Needed: the thumb lever of an over-centre latch that keeps a drone's folding arm up. Dimensions run from the arm's axis (z up) and the hinge's meeting face (x outward).

- It turns on a 4 mm shoulder screw, 20 mm long in the shoulder, at x = 19, z = 23.6, in the end of a link 10.6 mm wide. The link's end has a 4 mm radius; its other pin is at x = -6, z = 27.
- Shut, it presses on a sprung anvil. The anvil's groove has a 2 mm radius about x = 11, z = 26 and pushes outward with 175 N, or up to 330 N in a 3 g landing.
- Below the groove the anvil has a shelf that reaches x = 13, up to z = 24.
- The arm's barrel, 35 mm in diameter, runs below from x = 7 to 55. The shut lever should come to rest on it.
- It must stay shut by itself in vibration, and a gloved finger must be able to lift it.
- Yearly need: 1,800.

Staying shut depends on the nose. With a 1.95 mm radius at x = 11, z = 26, it lies 1.3 mm above the line of the link's pull, so the pull of about 177 N turns the lever onto the barrel. Lifting the tail, 45 mm from the nose, takes 177 x 1.3 / 45 = 5 N at first.

The lever is 21 mm wide. An 11 mm slot from its front to x = 30 takes the link with 0.2 mm on each side and leaves room for it to turn. This splits the nose into two, each 5 mm wide, and I use 7075-T6 because they slide under load.

The belly rests on the barrel between x = 32 and 39, and its front slopes clear of the shelf. The tail rises to x = 56, where its underside is 14 mm above the barrel's top: room for a fingertip. Outline and pin hole are milled from the side, the slot from above.

CAD program (CadQuery, mm):

```python
"""Latch lever."""

import cadquery as cq

BOX_H = 45
LEVER_PIN = (19, 23.6)
LATCH_PIN_D = 4
BARREL_D = 35
LINK_W = 10.6
LINK_PLAY = 0.4
LEVER_W, LEVER_SLOT_END = 21, 30
NOSE = (11, 26)
NOSE_R = 1.95
LEVER_BACK = [(33, NOSE[1] + NOSE_R), (42, 33.5), (56, 33.5)]
LEVER_BELLY = [(56, 31.5), (47, 29), (41, BARREL_D / 2), (32, BARREL_D / 2), (18, 18.8), (14.3, NOSE[1] - NOSE_R)]
CUTTER_R, SMALL_CUTTER_R = 5.5, 3.2  # inside corners of milled pieces


def across(point, y):
    """A point of a side view, moved across to y."""
    return point[0], y, point[1]


def at_corners(points):
    """Picks the edges that run across the lever at these points of the side view."""
    centres = [cq.Vector(*across(point, 0)) for point in points]
    return lambda edge: any((edge.Center() - centre).Length < 0.01 for centre in centres)


over, under = (NOSE[0], NOSE[1] + NOSE_R), (NOSE[0], NOSE[1] - NOSE_R)
lever = (
    cq.Workplane("XZ", origin=(0, LEVER_W / 2, 0))
    .polyline([over, *LEVER_BACK, *LEVER_BELLY, under])
    .threePointArc((NOSE[0] - NOSE_R, NOSE[1]), over)
    .close()
    .extrude(LEVER_W)
)
lever = lever.edges("|Y").filter(at_corners(LEVER_BACK[:-1])).fillet(CUTTER_R)
lever = lever.edges("|Y").filter(at_corners(LEVER_BELLY[1:])).fillet(SMALL_CUTTER_R)

slot = (
    cq.Workplane("XY")
    .box(LEVER_SLOT_END, LINK_W + LINK_PLAY, BOX_H, centered=(False, True, False))
    .edges("|Z")
    .fillet(SMALL_CUTTER_R)
)
lever = lever.cut(slot)

# the pin hole, with a lead-in on the +Y side
lever = (
    lever.copyWorkplane(cq.Workplane("ZX", origin=across(LEVER_PIN, LEVER_W / 2)))
    .pushPoints([(0, 0)])
    .cskHole(LATCH_PIN_D, LATCH_PIN_D + 2 * 0.3, 90)
)

result = lever
```
